This white cover closes the right flank of an indoor robot's base, from skirt to upright. It must survive knocks from shoes and trolleys, but carries no weight. 500 a year.

Coordinates: x outward from the middle, y rearward, z up from the floor, in mm.
- Frame tabs: outer faces at x 223, with screw holes at (y, z) −90, 122; 140, 135; and −68, 188. Screws come from inside.
- Wheel: 165 diameter, centre y 15, z 82.5, outer face x 218. It moves 9 up and down.
- Castors: keep clear of 49 radius about x 145, y −139 and y 198, up to z 32, narrowing to 38 radius at z 50.
- Dark covers: the front edge leans back 16 degrees from y −185 at z 30. The top falls 11 degrees rearward, from z 212 at y 0, and its 3 mm rim lies over this cover's edge. The rear edge leans from y 208 at z 168 to y 214 at z 30, and its corner with the top is rounded by a 44 radius.
- Upright trim: 97 deep, starting between (y, z) −97, 336 and −4, 309.
- A light strip, 7 wide and 6 thick, follows the upper and rear edge, from y 8 round and down to z 108.
- Outer limit: x 275.

A large visible shell with fixings on its hidden side suits injection moulding. ABS takes knocks and is moulded in white, so it needs no paint. The wall is 3 mm.

The cover is drawn sideways. Its outer face is flat at x 250 and rolls away at the edges with a 32 mm radius, so the seams lie behind the surface that gets knocked. Below, a 90 mm radius turns the side under to z 30.

Three bosses reach in to the tabs at x 223. They taper by 0.7 degrees for release and take 3.5 mm thread-forming screws, so no screw shows outside.

The wheel arch is cut only up to z 64. Above that the shell passes outside the tyre and hides it. The castors' swivel circles are cut from the lower edge. The upper and rear edge is cut back to take the light strip, which is bonded in. The gate is at the lower edge, out of sight.

The part in build123d (millimetres):

```python
"""Right side cover. It is built at negative x: the brief's x, outward, is -x here."""

from functools import cache
from math import cos, radians, sin, tan
from build123d import *

WALL = 3  # moulded covers
SEAM, DRAFT = 0.4, 0.8
HALF = 250  # white skin, from the middle
SKIRT_Z = 30
BILGE_R = 90  # the sides turn under
SHOULDER, SHOULDER_R = 20, 32  # the white skin falls away to its edges over this width
DECK_Z, DECK_SLOPE = 212, 11  # at y = 0; it falls to the rear
KNEE_R, HAUNCH_R, HAUNCH_Y = 45, 44, 208  # side cover: into the upright, and round the tail
SIDE_FOOT_X = 168
ARCH_Z, ARCH_L = 64, 186  # wheel arch
GUIDE_W = 7
GUIDE_Y = 8
GUIDE_Z = 108
LEAN, LOOP_Y = 16, -197
BAND = 104
FOOT_Z = 350
CASTORS, CASTOR_SWEEP = [(s * 145, y) for y in (-139, 198) for s in (1, -1)], 49
SIDE_SCREWS = [(-90, 122), (140, 135), (-68, 188)]
CORE_X = 223
AXLE_Y = 15
CASTOR_D = 50  # wheel diameter
LOOP = Pos(0, LOOP_Y, 0) * Rot(-LEAN, 0, 0)
UP = (Align.CENTER, Align.CENTER, Align.MIN)
CUT = Mode.SUBTRACT


def sind(a):
    return sin(radians(a))


def cosd(a):
    return cos(radians(a))


def tand(a):
    return tan(radians(a))


def above(points, z):
    return [Pos(p[0], p[1], z) for p in points]


def copies(piece, places):
    return [place * piece for place in places]


def on_loop(y, z):
    """From a frame that leans with the upright (y square to it, rearward; z up along it) to the robot's y and z."""
    p = (LOOP * Pos(0, y, z)).position
    return p.Y, p.Z


def outline(*corners):
    """A face through corners (a, b) or (a, b, radius)."""
    points = [c[:2] for c in corners]
    if sum(p[0] * q[1] - q[0] * p[1] for p, q in zip(points, points[1:] + points[:1])) < 0:
        points.reverse()
    with BuildSketch() as sketch:
        Polygon(*points, align=None)
        for a, b, r in (c for c in corners if len(c) > 2):
            fillet(sketch.vertices().sort_by_distance((a, b, 0))[0], r)
    return sketch.face()


def symmetric(*corners):
    """The same, from the corners of its +x half."""
    return outline(*corners, *[(-c[0], *c[1:]) for c in reversed(corners)])


def side_outline(grow=0.0):
    """The white side, seen along the axles."""
    rim = WALL + SEAM - grow
    top = DECK_Z - rim / cosd(DECK_SLOPE)
    (y0, z0), lean = on_loop(BAND - rim, FOOT_Z), LEAN - 2 * DRAFT
    knee = (top - y0 * tand(DECK_SLOPE) - z0) / (cosd(lean) + sind(lean) * tand(DECK_SLOPE))
    low, high = ((y0 + k * sind(lean), z0 + k * cosd(lean)) for k in (knee, 80))
    rear = HAUNCH_Y + grow
    return outline(
        on_loop(rim, -20), (rear + 8, -20), (rear, top - rear * tand(DECK_SLOPE), HAUNCH_R + grow),
        (*low, KNEE_R - grow), high, on_loop(rim, FOOT_Z + 80))


def guide_outline(play=0.0):
    with BuildSketch() as sketch:
        add(side_outline(10 * play))
        add(side_outline(-GUIDE_W), mode=CUT)
        with Locations((GUIDE_Y - play, GUIDE_Z - play)):
            Rectangle(300, 130, align=Align.MIN, mode=Mode.INTERSECT)
    return sketch.face()


@cache
def side_form(t):
    with BuildPart() as form:
        extrude(Plane.YZ.offset(120) * side_outline(SHOULDER_R - SHOULDER - t), amount=HALF - t - 120)
        fillet(form.edges().group_by(Axis.X)[-1].sort_by(Axis.Z)[1:-1], SHOULDER_R - t)
        tub = symmetric((HALF + 0.1 - t, SKIRT_Z + t, BILGE_R - t), (HALF + 0.1 - t, 500))
        extrude(Plane.XZ * tub, amount=300, both=True, mode=Mode.INTERSECT)
    return form.part


@cache
def make_left_side_cover():
    with BuildPart() as cover:
        add(side_form(0))
        add(side_form(WALL), mode=CUT)
        extrude(Plane.YZ.offset(SIDE_FOOT_X) * side_outline(), amount=100, mode=Mode.INTERSECT)
        split(bisect_by=Plane(LOOP).offset(FOOT_Z - SEAM), keep=Keep.BOTTOM)
        arch = symmetric((ARCH_L / 2 + 10, 0), (ARCH_L / 2 - 4, ARCH_Z, 12))
        extrude(Plane.YZ * Pos(AXLE_Y, 0) * arch, amount=300, mode=CUT)
        extrude(Plane.YZ * guide_outline(0.1), amount=300, mode=CUT)
        add(castor_rooms(), mode=CUT)
        for y, z in SIDE_SCREWS:
            add(Plane((CORE_X, y, z), z_dir=(1, 0, 0)) * screw_boss(HALF - WALL - CORE_X + 1))
    return cover.part


def screw_boss(height):
    """For a 3.5 thread-forming screw; its free end lies on z = 0."""
    with BuildPart() as boss:
        Cone(3.6, 3.6 + height * tand(0.7), height, align=UP)
        Cone(1.45, 1.45 - (height - 2) * tand(0.6), height - 2, align=UP, mode=CUT)
    return boss.part


def castor_rooms():
    """Where the castors swivel"""
    return copies(turned([(0, 0), (CASTOR_SWEEP + 1, 0), (CASTOR_SWEEP, 32), (CASTOR_SWEEP - 11, CASTOR_D), (0, CASTOR_D)]), above(CASTORS, 0))


def turned(section):
    with BuildPart() as body:
        revolve(Plane.XZ * outline(*section), axis=Axis.Z)
    return body.part


with BuildPart() as cover:
    mirror(make_left_side_cover(), about=Plane.YZ)

result = cover.part
```
